- Hauls a carriage along a standing roller chain, ISO 606 10B-1: pitch 15.875 mm, roller 10.16 mm, 9.65 mm between the inner plates, plates 14.7 mm high and waisted to 11.5 mm.
- Shaft: 20 mm diameter, 24.5 mm long from its shoulder, with a 6 x 6 x 20 mm parallel key and an M6 thread in its end.
- Datum: the shaft's shoulder. The chain's centre line runs 20.45 mm out from it.
- Chain pull: up to 1,400 N, in both directions, at no more than 4.2 rpm. The chain wraps the sprocket by 134°.
- The reducer that turns it is chosen for a pitch radius of about 26 mm.
- Water and garnet grit reach the teeth.
- One per carriage, 100 a year.

Ten teeth give a pitch radius of 25.7 mm, so 1,400 N asks 36 N·m of the shaft. Nine would bring the link plates in to a radius of 15.9 mm. The keyway already reaches 12.8 mm, so only 3.1 mm would be left for hub wall and clearance together.

With ten, the plates stay outside 18.3 mm. The hub can be 33 mm in diameter, with 3.7 mm of steel over the keyway.

The blank is turned from C45, and the tooth gaps are milled. Induction hardening protects the teeth from the grit, and nickel plating from the water. The teeth are 9.1 mm wide and taper toward the tips to enter the chain easily.

The hub points toward the shoulder and makes the piece 25 mm long. That is 0.5 mm more than the shaft, so an end screw and washer clamp the sprocket, not the shaft. The key bears at 3,600 N / 35 mm² = 103 MPa.

CAD program (CadQuery, mm):

```python
"""Drive sprocket. The middle of its teeth, on the chain's centre line, is z = 0; the hub points along +z and meets the shaft's shoulder at z = 20.45."""

import math
import cadquery as cq

LEAD, EDGE = 0.5, 1  # lead-in chamfer of the bore; chamfer of the hub
CHAIN_P = 15.875
ROLLER_D = 10.16
TOOTH_W, TOOTH_TAPER, TOOTH_FLANK, HUB_FILLET = 9.1, 1.8, 6, 1
DRIVE_TEETH, DRIVE_OD, DRIVE_HUB_D, DRIVE_L, DRIVE_BORE = 10, 58, 33, 25, 20
DRIVE_KEY = 6
DRIVE_KEY_HUB = 2.8
KEYWAY_R = 0.5


def polar(radius, degrees, centre=(0, 0)):
    return (centre[0] + radius * math.cos(math.radians(degrees)), centre[1] + radius * math.sin(math.radians(degrees)))


def mouths(piece, diameter):
    """The round edges of that diameter."""
    return piece.edges("%CIRCLE").filter(lambda edge: abs(2 * edge.radius() - diameter) < 0.001)


def pitch_radius(teeth):
    return CHAIN_P / 2 / math.sin(math.pi / teeth)


def tooth_gap(teeth, outside):
    """ISO 606 gap about +x, its upper half: the seat's floor, the seat's end, a point on the flank and the flank's end past the tips."""
    seat, flank = 0.505 * ROLLER_D + 0.06, 0.12 * ROLLER_D * (teeth + 2)
    spread = 180 - (65 - 45 / teeth)
    centre = polar(seat + flank, spread, (pitch_radius(teeth), 0))
    far, tips = math.hypot(*centre), outside / 2 + 0.5
    end = polar(seat, spread, (pitch_radius(teeth), 0))
    tip = polar(tips, math.degrees(math.atan2(centre[1], centre[0]) - math.acos((far**2 + tips**2 - flank**2) / (2 * far * tips))))
    middle = (math.atan2(end[1] - centre[1], end[0] - centre[0]) + math.atan2(tip[1] - centre[1], tip[0] - centre[0])) / 2
    return (pitch_radius(teeth) - seat, 0), end, polar(flank, math.degrees(middle), centre), tip


def cut_tooth_gaps(piece, teeth, outside):
    floor, end, on, tip = tooth_gap(teeth, outside)
    under = lambda p: (p[0], -p[1])
    gap = (
        cq.Workplane("XY")
        .moveTo(*end)
        .threePointArc(floor, under(end))
        .threePointArc(under(on), under(tip))
        .lineTo(outside / 2 + 2, 0)
        .lineTo(*tip)
        .threePointArc(on, end)
        .close()
        .extrude(TOOTH_W / 2, both=True)
    )
    for i in range(teeth):
        piece = piece.cut(gap.rotate((0, 0, 0), (0, 0, 1), 360 * i / teeth))
    return piece


def tooth_rim(outside):
    """The teeth's section, from below to above: they taper toward the tips."""
    r, w = outside / 2, TOOTH_W / 2
    return [(r - TOOTH_FLANK, -w), (r, TOOTH_TAPER - w), (r, w - TOOTH_TAPER), (r - TOOTH_FLANK, w)]


r, hub, low, high = DRIVE_BORE / 2, DRIVE_HUB_D / 2, -TOOTH_W / 2, DRIVE_L - TOOTH_W / 2
sprocket = (
    cq.Workplane("XZ")
    .polyline([(r, low + LEAD), (r + LEAD, low), *tooth_rim(DRIVE_OD), (hub, -low), (hub, high - EDGE), (hub - EDGE, high), (r + LEAD, high), (r, high - LEAD)])
    .close()
    .revolve(360, (0, 0, 0), (0, 1, 0))
)
sprocket = mouths(sprocket, DRIVE_HUB_D).edges("<Z").fillet(HUB_FILLET)
sprocket = cut_tooth_gaps(sprocket, DRIVE_TEETH, DRIVE_OD)
keyway = (
    cq.Workplane("XY")
    .box(r + DRIVE_KEY_HUB, DRIVE_KEY, 2 * DRIVE_L, centered=(False, True, True))
    .edges("|Z")
    .fillet(KEYWAY_R)
)

result = sprocket.cut(keyway)
```
